A camera drone carries its battery slung under the frame, and this piece is what the battery is strapped to. Positions in mm from its centre, x across, y along.
- Battery: 155 long, 55 wide, 0.86 kg. It pulls down with 34 N in a 4 g landing.
- It bears on two rubber pads, 12 x 84 x 2, glued on at x = ±20.
- Two straps, 20 wide and 2 thick, go round battery and plate. They pass through a 3 mm gap between the plate and the frame.
- Four M3 screws rise into the frame at (±15, ±49), through spacers of 6 diameter. Nothing of them may touch the battery.
- Dry use, -10 to 40 °C. 200 a year, without special tools.

The plate only has to span 98 mm between its screws, so I route it from 3 mm phenolic laminate, which is cheap and needs no tool.

It is 56 mm wide and 124 mm long. A window of 24 x 76 mm takes out the middle and leaves a band 16 mm wide on each side, just where the pads lie. With half the load, 17 N, at mid-span, a band sees 17 x 98 / 4 = 417 N mm. On 24 mm³ that is 17 MPa, well under the laminate's roughly 100.

The screw holes are countersunk from below, 6.72 mm across. The heads lie flush, and the pads hold the battery 2 mm away from them. The outer corners are rounded to 1.6 mm.

The model, in OpenSCAD:

```openscad
// Battery plate. Its underside, with the countersinks, is up.

$fn = 96;

BATTERY_PLATE = [[28, 43], [25.5, 46], [25.5, 55], [19, 62]];  // a quarter of its outline
BATTERY_WINDOW = [24, 76];
WINDOW_R = 6;
PLATE_T = 3;
M3_CLEAR = 3.4;
M3_SINK = 6.72;
RAIL_R = 1.6;
ESC_SCREW = [15, 49];
SIDES = [-1, 1];
eps = 0.01;

function reversed(points) = [for (i = [len(points) - 1 : -1 : 0]) points[i]];

// A right half and its mirror image, as one outline.
function symmetric(points) = concat(points, [for (p = reversed(points)) [-p[0], p[1]]]);

module four(p) {
    for (sx = SIDES, sy = SIDES)
        translate([sx * p[0], sy * p[1], 0])
            children();
}

// Rounds the outer corners, then the inner ones.
module rounded(r) {
    offset(r = -r) offset(delta = r)
        offset(r = r) offset(delta = -r)
            children();
}

module countersunk_hole() {
    sink = (M3_SINK - M3_CLEAR) / 2;  // 90 degree countersink
    translate([0, 0, -eps])
        cylinder(d = M3_CLEAR, h = PLATE_T + 2 * eps);
    translate([0, 0, PLATE_T - sink])
        cylinder(r1 = M3_CLEAR / 2, r2 = M3_SINK / 2 + eps, h = sink + eps);
}

module plate() {
    difference() {
        linear_extrude(PLATE_T)
            difference() {
                rounded(RAIL_R)
                    polygon(symmetric(concat(
                        [for (p = reversed(BATTERY_PLATE)) [p[0], -p[1]]],
                        BATTERY_PLATE)));
                rounded(WINDOW_R)
                    square(BATTERY_WINDOW, center = true);
            }
        four(ESC_SCREW)
            countersunk_hole();
    }
}

plate();
```
